The rear cap of a hollow-shaft motor takes the spindle's thrust and carries the encoder. Z runs rearward from the stator's end face; x points to the connector's side.
- Stator: 42 mm square, bore 26 mm; four M3 tie screws on a 31 mm square, heads 3 mm high, bearing at z 5.5.
- Bearing 10 x 19 x 5 mm, its shaft passing through, z 1 to 6, pushed rearward by 50 N in a crash plus up to 36 N of preload.
- Coil ends and board: an octagon 37.1 mm across flats round a 27.6 mm opening, to z 4.6, plus 1.8 mm for solder joints.
- Motor socket, 4.4 x 9.9 mm, rising through the cap at x 16.1.
- Encoder board at z 10.5: M2.5 screws at (11.3, -11.3) and (-11.3, 11.3), 2.05 mm locating holes at (-9.5, -14.5) and (-15.3, 6.3); on its rear a 10 x 2.9 mm socket at (11, 12.5), whose plug is pushed in toward the cap.
- Plastic cover from z 9: M2.5 screws at (0, 16) and (0, -16), each in the middle of a 5.2 mm recess, 1.5 mm deep and flared to 6.2 mm over the 0.5 mm at its mouth, that fits over a boss and its root radius.
- Connector hood: two M2 screws into the side, z 2.4, y ±10.7.
- 3,000 a year.

Thrust, centring and the encoder's position all meet in this piece, so it is metal: A380, die-cast because of its deep pocket and many bosses, then machined from both ends, and drilled and tapped from the connector's side for the hood.

A 25.98 mm spigot centres it in the stator's bore, and the bearing seat runs through the spigot. The seat's shoulder at z 6 is 3 mm thick and opens to 16.4 mm. Its ring has about 72 mm², so 86 N gives 1.2 MPa.

The pocket is 6.4 mm deep, the coil board's top plus the solder joints, and leaves a 2.6 mm floor. Bosses 1.5 mm high lift the encoder board to z 10.5; being small, they are quick to face to one height. Two milled pegs, 2 mm across, locate the board, so its screws only clamp. A 5.2 x 11.4 mm window lets the motor socket through.

The tie screws' heads sink into 5.8 mm wells and end at z 8.5, below the cover. The hood's screws enter where the octagon leaves about 5 mm of wall.

The part in CadQuery (millimetres):

```python
"""Rear cap, built in the brief's frame: z = 0 on the stator's end face, z rearward.

Names that end in _Z or _ZS, and the spots and angles, are in the motor's frame: 0 at its front
mounting face, z forward, y the other way. over() turns the spots into the brief's frame."""

import math
import cadquery as cq

FRAME, CORNER = 42, 4
BOLT_SQUARE = 31
MOUNT_DEPTH = 4.5
FRONT_CAP_L = 8
REAR_CAP_L = 9
LEAD_IN = 0.3
ROOT_R = 0.5
SHEET, STATOR_SHEETS = 0.5, 62
STACK_L = SHEET * STATOR_SHEETS
BORE_D = 26
TIE_HOLE_D = 3.4
STACK_FRONT_Z = -FRONT_CAP_L
STACK_REAR_Z = STACK_FRONT_Z - STACK_L
STACK_MID_Z = STACK_FRONT_Z - STACK_L / 2
ROTOR_SHEET = SHEET
CUP_SHEETS = 12
MAGNET_T = 1.5
CUP_L = CUP_SHEETS * ROTOR_SHEET
ROTOR_L = 4 * CUP_L + 2 * MAGNET_T
ROTOR_REAR_Z = STACK_MID_Z - ROTOR_L / 2
BEARING_GAP = 3
BEARING_D = 19
BEARING_W = 5
REAR_BEARING_Z = ROTOR_REAR_Z - BEARING_GAP - BEARING_W
CAP_DRAFT, CORE_DRAFT, CAP_BLEND = 1, 2.5, 0.5
POCKET, POCKET_R, POCKET_FILLET = 18.9, 1.5, 1  # room for the end turns
REAR_POCKET_H = 6.4
SPIGOT_D, SPIGOT_H, HUB_D = BORE_D - 0.02, 1, 26.6
SHOULDER_D = 16.4
REAR_SEAT_H = STACK_REAR_Z - REAR_BEARING_Z
TIE_L, TIE_WELL_D = 40, 5.8
TIE_SEAT_Z = -MOUNT_DEPTH - TIE_L
BOSS_D = 5
BOSS_H = 1.5
BOSS_R = 16
SMALL_THREAD = 2.5
COVER_BOSS_ANGLES, BOARD_BOSS_ANGLES = (90, 270), (45, 225)
BACKING_D, BACKING_AT = 2.5, (10.5, -14.3)  # backs the board under the encoder socket
DOWEL_D = 2
DOWEL_H = 1.2
DOWEL_PAD_D = 4
DOWEL_SPOTS = [(-9.5, 14.5), (-15.3, -6.3)]
WINDOW_W, WINDOW_L, WINDOW_R, WINDOW_FROM = 5.2, 11.4, 1.1, 3.6  # for the motor socket
MOTOR_SOCKET_X = 16.1
NOTCH_FLOOR = 4.8
HOOD_SCREW_ZS, HOOD_SCREW_Y = (-41.4, -57.4), 10.7
HOOD_THREAD = 2
RIB_SCREW_L = 9


def polar(r, angle):
    return r * math.cos(math.radians(angle)), r * math.sin(math.radians(angle))


TIE_SPOTS = [(x * BOLT_SQUARE / 2, y * BOLT_SQUARE / 2) for x in (1, -1) for y in (1, -1)]
COVER_SPOTS = [polar(BOSS_R, a) for a in COVER_BOSS_ANGLES]
BOARD_SPOTS = [polar(BOSS_R, a) for a in BOARD_BOSS_ANGLES]


def over(spots):
    """The same spots on a piece that is turned over."""
    return [(x, -y) for x, y in spots]


def octagon(width, corner, radius):
    """A square with its corners cut off and blended."""
    return (
        cq.Sketch()
        .rect(width, width)
        .vertices()
        .chamfer(corner)
        .reset()
        .vertices()
        .fillet(radius)
        .reset()
    )


def pegs(spots, d, z, height, taper=0):
    """Round pegs that stand on height z."""
    return (
        cq.Workplane("XY", origin=(0, 0, z))
        .pushPoints(spots)
        .circle(d / 2)
        .extrude(height, taper=taper)
    )


def cap_pocket(depth):
    """The cored ring between a cap's wall and its bearing hub."""
    hub = cq.Solid.makeCone(HUB_D / 2, HUB_D / 2 + depth * math.tan(math.radians(CORE_DRAFT)), depth)
    return (
        cq.Workplane("XY")
        .placeSketch(octagon(2 * POCKET, POCKET * (2 - math.sqrt(2)), POCKET_R))
        .extrude(depth, taper=CORE_DRAFT)
        .cut(cq.Workplane(obj=hub))
        .faces(">Z")
        .edges()
        .fillet(POCKET_FILLET)
    )


def bearing_seat(depth, through):
    """Seat for a 6800 bearing, H7, with a shoulder for its outer ring."""
    seat, shoulder = BEARING_D / 2, SHOULDER_D / 2
    return (
        cq.Workplane("XZ")
        .polyline([
            (0, -SPIGOT_H),
            (seat + LEAD_IN, -SPIGOT_H),
            (seat, LEAD_IN - SPIGOT_H),
            (seat, depth),
            (shoulder, depth),
            (shoulder, through),
            (0, through),
        ])
        .close()
        .revolve(360, (0, 0, 0), (0, 1, 0))
    )


TIE_SEAT_H = STACK_REAR_Z - TIE_SEAT_Z
CAP_PILOT_H = STACK_REAR_Z - HOOD_SCREW_ZS[0]
PILOT_DEPTH = RIB_SCREW_L - NOTCH_FLOOR + 2


def hood_pilots(height, d, depth):
    """Holes for the hood's screws, on the connector's side."""
    return (
        cq.Workplane("YZ", origin=(FRAME / 2, 0, 0))
        .pushPoints([(-HOOD_SCREW_Y, height), (HOOD_SCREW_Y, height)])
        .circle(d / 2)
        .extrude(-depth)
    )


def rear_cap_skin():
    """The rear cap's outside."""
    skin = (
        cq.Workplane("XY")
        .placeSketch(octagon(FRAME, CORNER, CAP_BLEND))
        .extrude(REAR_CAP_L, taper=CAP_DRAFT)
        .faces(">Z")
        .edges()
        .fillet(LEAD_IN)
    )
    for spots, size in ((COVER_SPOTS + BOARD_SPOTS, BOSS_D), ([BACKING_AT], BACKING_D), (DOWEL_SPOTS, DOWEL_PAD_D)):
        skin = skin.union(pegs(over(spots), size, REAR_CAP_L, BOSS_H, CORE_DRAFT))
    rear_face = skin.faces(cq.selectors.NearestToPointSelector((0, 0, REAR_CAP_L))).val()
    roots = [edge for root in rear_face.innerWires() for edge in root.Edges()]
    return skin.newObject(roots).fillet(ROOT_R)


window = (
    cq.Workplane("XY", origin=(MOTOR_SOCKET_X, 0, WINDOW_FROM))
    .rect(WINDOW_W, WINDOW_L)
    .extrude(REAR_CAP_L)
    .edges("|Z")
    .fillet(WINDOW_R)
)

cap = (
    rear_cap_skin()
    .union(pegs(over(DOWEL_SPOTS), DOWEL_D, REAR_CAP_L + BOSS_H, DOWEL_H))
    .faces(">Z")
    .edges()
    .chamfer(LEAD_IN)
    .cut(cap_pocket(REAR_POCKET_H))
    .union(pegs([(0, 0)], SPIGOT_D, -SPIGOT_H, SPIGOT_H))
    .faces("<Z")
    .edges()
    .chamfer(LEAD_IN)
    .cut(bearing_seat(REAR_SEAT_H, REAR_CAP_L))
    .cut(pegs(TIE_SPOTS, TIE_HOLE_D, 0, REAR_CAP_L))
    .cut(pegs(TIE_SPOTS, TIE_WELL_D, TIE_SEAT_H, REAR_CAP_L))
    .cut(pegs(over(COVER_SPOTS + BOARD_SPOTS), SMALL_THREAD, REAR_POCKET_H - POCKET_FILLET, REAR_CAP_L))
    .cut(window)
    .cut(hood_pilots(CAP_PILOT_H, HOOD_THREAD, PILOT_DEPTH))
)

result = cap
```
